A gear unit sits on the end of a robot's elbow and turns the forearm. Your part clamps it there.

Take the elbow's seat as zero. The unit's flange is 117.96 mm across and 7 thick. Above it the standing body is 90 mm across, up to 16. The forearm's end turns above that from 17 on, so nothing fixed may touch it. Elbow and flange share twelve M4 holes on a 110 mm circle, in four groups of three. The groups' middles lie at 55, 145, 235 and 325 degrees from the horizontal, with 15 degrees between holes; the elbow's threads are 10 deep. Each screw pulls with 5 kN.

The joint sees 137 N m of torque and up to 258 N m of tilt. To set the axis's zero, a 3 mm gauge blade must drop in radially at the bottom (270 degrees), at the top of your part. Coolant splashes here. 400 a year.

All the screw force must reach the unit's flange. I therefore make a ring that bears on the flange's top at 7, with a skirt round its edge that stops 0.5 mm short of the elbow. If the skirt touched first, the flange would sit loose.

The skirt is bored 118 mm, to H7, so it slips over the flange with at least 0.04 mm of play, and is 125 outside. The upper bore is 91, half a millimetre clear of the body. The top lies at 16, 1 mm under the turning forearm.

Twelve 4.5 mm holes have counterbores 4.5 deep, so the M4 heads are sunk and 4.5 mm of metal stays under them. Each head presses 5,000 / 22.6 = 221 MPa, which 6061-T6 bears. Friction holds 12 x 5 x 0.15 x 55 = 495 N m against 137, and the tilt adds under 0.8 kN to the worst screw.

It is turned from thick tube, drilled, and painted against coolant. The skirt's bore, the face that bears on the flange and the twelve counterbores are masked and stay bare: paint would fill the 0.02 mm a side round the flange, and under the screws' force it would creep and let them slacken. A notch 3 wide (+0.02 to +0.06) and 2 deep, at the bottom of the top face, takes the blade. It is masked too, as paint on its sides would keep the blade out.

The part in build123d (millimetres):

```python
"""Roll collar."""

import math
from collections import namedtuple
from build123d import *

Holes = namedtuple("Holes", "on at m depth kind sink pitch")
Mark = namedtuple("Mark", "on start end depth")
Slot = namedtuple("Slot", "on start end depth width")
CLEARANCE = {3: 3.4, 4: 4.5, 5: 5.5, 6: 6.6, 8: 9, 10: 11, 16: 18}
COUNTERBORE = {3: 6, 4: 7.5, 5: 9.5, 6: 11, 8: 14, 10: 17, 16: 30}
RUN_OUT = 3  # pitches drilled beyond a blind thread


def top(z, x=0, y=0):
    return Plane((x, y, z), (1, 0, 0), (0, 0, 1))


def polar(r, degrees):
    return r * math.cos(math.radians(degrees)), r * math.sin(math.radians(degrees))


def circle_of(count, d, first=0):
    return [polar(d / 2, first + 360 * k / count) for k in range(count)]


def oblong(u0, u1, v0, v1, r=0):
    return [(u1, v1, r), (u0, v1, r), (u0, v0, r), (u1, v0, r)]


def cleared(on, at, m, depth, sink=0):
    return Holes(on, at, m, depth, "clear", sink, 0)


MARK_W = 3  # at an axis's zero a gauge blade of this thickness drops into a notch in each of its two links
Wave = namedtuple("Wave", "ratio od low high body body_z cover cover_z out_d out_z case_at case_m out_at out_m out_depth shaft tail bore")
COLLAR_AT = [polar(55, 55 + 90 * k + step) for k in range(4) for step in (-15, 0, 15)]
J4_UNIT = Wave(80, 118, 0, 7, 90, 16, 90, 17, 76, 21, COLLAR_AT, 4, circle_of(8, 56, 22.5), 5, 12, 38, 32, 29)  # the large-bearing type: 258 N m of tilt
COLLAR_D, COLLAR_L, COLLAR_RELIEF = 125, 16, 0.5  # its skirt stays clear of the elbow, so that the screws clamp the reducer's flange alone
COLLAR_HOLES = cleared(top(COLLAR_L), COLLAR_AT, 4, COLLAR_L, 4.5)
COLLAR_MARK = Mark(top(COLLAR_L), (0, -50), (0, -65), 2)


def rounded(points):
    """For each corner (u, v), (u, v, radius) or (u, v, -chamfer), the points that take its place."""
    tips = [Vector(p[0], p[1]) for p in points]
    runs = []
    for k, tip in enumerate(tips):
        size = points[k][2] if len(points[k]) > 2 else 0
        a, b = (tips[k - 1] - tip).normalized(), (tips[(k + 1) % len(tips)] - tip).normalized()
        half = math.acos(max(-1, min(1, a.dot(b)))) / 2
        if size > 0:
            leg, middle = size / math.tan(half), (a + b).normalized() * (size / math.sin(half) - size)
            runs.append((tip + a * leg, tip + middle, tip + b * leg))
        elif size:
            runs += [(tip - a * size,), (tip - b * size,)]
        elif half < math.pi / 2 - 1e-6:
            runs.append((tip,))
    return runs


def outline(points):
    runs, edges = rounded(points), []
    for run, following in zip(runs, runs[1:] + runs[:1]):
        if len(run) == 3:
            edges.append(Edge.make_three_point_arc(*run))
        if (following[0] - run[-1]).length > 1e-6:
            edges.append(Edge.make_line(run[-1], following[0]))
    face = Face(Wire(edges))
    return face if face.normal_at().Z > 0 else -face


def slab(points, z0, z1, on=Plane.XY, mode=Mode.ADD, draft=0):
    """Extrudes an outline from z0 to z1, narrowing by the draft."""
    face = points if isinstance(points, Face) else outline(points)
    return extrude(on.offset(z0) * (face if z1 > z0 else -face), abs(z1 - z0), taper=draft, mode=mode)


def spun(profile, on=Plane.XY, mode=Mode.ADD):
    """Revolves corners (r, z) or (r, z, radius) about the plane's normal."""
    return revolve(on.location * Plane.XZ.location * outline(profile), Axis(on.origin, on.z_dir), mode=mode)


def pin(profile):
    return Solid.revolve(Plane.XZ * outline(profile), 360, Axis.Z)


def spots(holes, lift=0):
    """Where the heads of a pattern's screws bear."""
    return [holes.on.location * Pos(u, v, lift - holes.sink) for u, v in holes.at]


def drill(*patterns, above=0):
    for holes in patterns:
        r = (CLEARANCE[holes.m] if holes.kind == "clear" else holes.m) / 2
        side = [(r, above), (r, -holes.depth)]
        if holes.sink:
            side[:1] = [(COUNTERBORE[holes.m] / 2, above), (COUNTERBORE[holes.m] / 2, -holes.sink), (r, -holes.sink)]
        end = holes.depth
        if holes.kind == "blind":
            core, end = (holes.m - holes.pitch) / 2, end + RUN_OUT * holes.pitch
            side += [(core, -holes.depth), (core, -end)]
            end += core * math.tan(math.radians(20))
        tool = pin([(0, above), *side, (0, -end)])
        add([place * tool for place in spots(holes, holes.sink)], mode=Mode.SUBTRACT)


def cut_slot(*slots):
    for cut in slots:
        start, end, r = Vector(cut.start), Vector(cut.end), cut.width / 2
        along = Plane(cut.on.from_local_coords(start), cut.on.from_local_coords(end) - cut.on.from_local_coords(start), cut.on.z_dir)
        slab(oblong(-r, (end - start).length + r, -r, r, r), -cut.depth, 1, along, Mode.SUBTRACT)


def notch(*marks):
    cut_slot(*[Slot(*mark, MARK_W) for mark in marks])


ROLL_COLLAR = [(J4_UNIT.od / 2, COLLAR_RELIEF, -0.5), (COLLAR_D / 2, COLLAR_RELIEF, -0.5), (COLLAR_D / 2, COLLAR_L, -1), (J4_UNIT.body / 2 + 0.5, COLLAR_L, -0.5),
               (J4_UNIT.body / 2 + 0.5, J4_UNIT.high), (J4_UNIT.od / 2, J4_UNIT.high)]

with BuildPart() as part:
    spun(ROLL_COLLAR)
    drill(COLLAR_HOLES)
    notch(COLLAR_MARK)

result = part.part
```
